Four of these posts hang a drone's camera frame below its landing-gear rails. They also tie the two together, so hard landings bend them.

Heights are from the top of the crossbar on which the post stands:

- Crossbar: 17 mm deep, with a 3.4 mm hole on the post's axis. An M3 × 25 screw comes up through it.
- Hanger: its underside is at 37 mm. It has an 8 mm hole up to 45 mm, then a 10 mm counterbore 1.5 mm deep. A plate closes it above.
- The post goes in from above and must not be able to drop out.
- Pull: about 30 N from camera and mount.
- Bending in a 3 g landing: up to 18 N m where the post enters the hanger.
- 1,200 a year.

Bending governs here; the 30 N pull is trifling. A solid 8 mm round has a section modulus of 50 mm³, so 18 N m gives about 360 MPa. That is beyond 6061 but within 7075-T6, which yields near 500 MPa. The post is turned from 7075 bar.

It keeps its full diameter into the hanger, where the bending peaks. There it is 8.02 mm, a light press fit. The part below is 8.00 mm, so it slips through before the fit begins.

A head of 9.8 mm diameter and 1.4 mm height lies in the counterbore, just below flush. The camera therefore hangs on a solid shoulder and not on the press fit.

The foot has an M3 thread 12 mm deep. The screw reaches 8 mm into it, so it cannot bottom before it clamps.

The part in CadQuery (millimetres):

```python
"""Rail post."""

import cadquery as cq

PRESS = 0.02
UPPER_RAIL, LOWER_RAIL = (95.5, 480), (74, 446.5)
HANGER_UNDER = 12
RING_R = 8.5
POST_L = UPPER_RAIL[1] + HANGER_UNDER - LOWER_RAIL[1] - RING_R
POST_D, POST_SEAT = 8, 8
POST_ROWS = [(0, 0), (3.6, 0), (POST_D / 2, 0.4), (POST_D / 2, POST_L), ((POST_D + PRESS) / 2, POST_L + 0.4), ((POST_D + PRESS) / 2, POST_L + POST_SEAT),
             (4.9, POST_L + POST_SEAT), (4.9, POST_L + POST_SEAT + 1.4), (0, POST_L + POST_SEAT + 1.4)]  # hangs by its head, with its full section in the hanger

post = (
    cq.Workplane("XZ")
    .polyline(POST_ROWS)
    .close()
    .revolve(360, (0, 0, 0), (0, 1, 0))
    .cut(cq.Workplane("XY").circle(3 / 2).extrude(12))
)

result = post
```
